Part of a parallel gripper on a teaching robot. A pair of these, one above and one below each finger, keeps the finger from turning as a crank moves it.

- Connects a fixed pivot and a pivot on the finger, 30 mm apart. Both are brass sleeves, 3.97 mm in diameter.
- Swings from 1 degree past straight ahead to 62 degrees outwards.
- A crank arm moves beside it in the same layer, always parallel. When the jaws are shut, its edge comes to 4.3 mm from the link's centre line, next to the fixed pivot.
- Pull: 47 N at worst, with the servo stalled.
- The finger must not droop noticeably.
- Dry rooms, many short cycles; 12,000 pieces a year.

A pull of 47 N is little for any metal strip, so fit and room settle the shape. The crank's edge comes to 4.3 mm, so the eyes have a radius of 4.1 mm and pass it with 0.2 mm to spare. Round the 4 mm hole that leaves a wall of 2.1 mm. Between the eyes the link is 5.6 mm wide.

Thickness is about droop. The holes are reamed to 4.00 mm on 3.97 mm sleeves. Over a bearing length of 3.04 mm, that play lets a single link tip by 0.03 / 3.04 × 30 = 0.3 mm at its far end. A 2 mm sheet would allow 0.45 mm.

Stress is 47 / (4.2 × 3.04) = 3.7 MPa beside the hole, so 5052 aluminium is ample and keeps the arm light. It also runs well on brass at this pressure. At 12,000 a year the link is pierced and blanked, then reamed, because a punched hole alone would not hold the fit.

The model, in CadQuery:

```python
"""Guide link."""

import math

import cadquery as cq

CLAW_T = 3.04
LINK_L, EYE_R, LINK_W = 30, 4.1, 5.6
PIVOT_HOLE = 4  # reamed H7

# Fillets of radius EYE_R blend the bar into the eyes
bar_x = LINK_W / 2
bar_y = math.sqrt((2 * EYE_R) ** 2 - (bar_x + EYE_R) ** 2)
eye_x, eye_y = (bar_x + EYE_R) / 2, bar_y / 2

link = (
    cq.Workplane("XY")
    .moveTo(bar_x, bar_y)
    .lineTo(bar_x, LINK_L - bar_y)
    .tangentArcPoint((eye_x, LINK_L - eye_y), relative=False)
    .threePointArc((0, LINK_L + EYE_R), (-eye_x, LINK_L - eye_y))
    .tangentArcPoint((-bar_x, LINK_L - bar_y), relative=False)
    .lineTo(-bar_x, bar_y)
    .tangentArcPoint((-eye_x, eye_y), relative=False)
    .threePointArc((0, -EYE_R), (eye_x, eye_y))
    .tangentArcPoint((bar_x, bar_y), relative=False)
    .close()
    .extrude(CLAW_T)
)

holes = (
    cq.Workplane("XY")
    .pushPoints([(0, 0), (0, LINK_L)])
    .circle(PIVOT_HOLE / 2)
    .extrude(CLAW_T)
)

result = link.cut(holes)
```
